A dust cap for the gripper socket in the side of a robot's wrist. Trainees open and close it with bare fingers, many times a term.

Origin: centre of the opening on the wrist's outer face; y up, depths measured inward; mm.

- Recess for the cap: 21.5 x 48, corners R3, 1.8 deep.
- Finger recess below it: 8 wide, same depth, down to y −35.
- Opening within the recess: 18 x 44.5, corners R2; the wall ends 3.7 deep.
- Socket and its posts begin 7.5 deep and must not be touched.
- The cap should lie flush but for a grip, stay on while the arm moves, and come off without a tool.
- Light dust, dry rooms.
- 1,000 a year.

A soft cap can hold itself, so there is no hinge or latch to break. In TPE it is a single injection moulding.

The plate is 21 x 47.5 and 1.8 thick: flush, with 0.25 of room all round. Behind it a hollow skirt with walls of about 1.3 enters the opening with 0.2 to spare. Its bead stands 0.5 beyond the opening at a depth of 4.5, just behind the wall, and its tapered end leads it in. The same softness lets the bead spring out of the mould without slides. The skirt ends 6 deep, 1.5 short of the socket.

For opening, a tab 7 wide runs 4.5 into the finger recess and ends in a lip 1.5 proud, which leaves 6.5 of free recess below for a fingertip. The plate also has a blind dent, 6 square.

The model, in build123d:

```python
"""Port door."""

from build123d import *

DOOR = (21.5, 48)
DOOR_T = 1.8
DOOR_DENT, DOOR_DENT_DEPTH, DOOR_TAB, DOOR_LIP = ((-3, 3), (-20, -14)), 2.5, (7, 4.5), 1.5
UP = (0, 0, 1)
DOWN = (0, 0, -1)


def prism(sketch, z0, z1, mode=Mode.ADD, taper=0):
    extrude(Pos(0, 0, z0) * sketch, amount=abs(z1 - z0), dir=UP if z1 > z0 else DOWN, taper=taper, mode=mode)


def block(xs, ys, zs, mode=Mode.ADD):
    with Locations((sum(xs) / 2, sum(ys) / 2, sum(zs) / 2)):
        Box(*(abs(b - a) for a, b in (xs, ys, zs)), mode=mode)


def rounded(points, r, plane=Plane.XY):
    with BuildSketch(plane) as sketch:
        Polygon(*points, align=None)
        fillet(sketch.vertices(), r)
    return sketch.sketch


def pad(xs, ys, r, plane=Plane.XY):
    return rounded([(xs[0], ys[0]), (xs[1], ys[0]), (xs[1], ys[1]), (xs[0], ys[1])], r, plane)


PORT_THROAT = (DOOR[0] - 3.5, DOOR[1] - 3.5)
DOOR_SKIRT = [(-0.2, 0), (-0.2, 2), (0.5, 2.7), (-0.4, 4.2)]  # how far it stands beyond the opening, at each depth from the plate's back

w, h = DOOR

def skirt(grown, z):
    return pad(*((-v / 2 - grown, v / 2 + grown) for v in PORT_THROAT), 2 + grown, Plane.XY.offset(z))

with BuildPart() as door:
    with BuildSketch():
        RectangleRounded(w - 0.5, h - 0.5, 2.75)
        with Locations((0, -h / 2)):
            RectangleRounded(DOOR_TAB[0], 2 * DOOR_TAB[1], 1)
    extrude(amount=-DOOR_T)
    prism(pad((1 - DOOR_TAB[0] / 2, DOOR_TAB[0] / 2 - 1), (-h / 2 - DOOR_TAB[1], DOOR_LIP - h / 2 - DOOR_TAB[1]), 0.5), 0, DOOR_LIP)
    for near, far in zip(DOOR_SKIRT, DOOR_SKIRT[1:]):
        loft([skirt(grown, -DOOR_T - depth) for grown, depth in (near, far)], ruled=True)
    loft([skirt(-1.5, -DOOR_T), skirt(-1.4, -DOOR_T - DOOR_SKIRT[-1][1])], ruled=True, mode=Mode.SUBTRACT)
    block(*((a - 1.3, b + 1.3) for a, b in DOOR_DENT), (-DOOR_DENT_DEPTH - 1.3, -DOOR_T))  # closes the dent
    block(*DOOR_DENT, (-DOOR_DENT_DEPTH, 0), Mode.SUBTRACT)

result = door.part
```
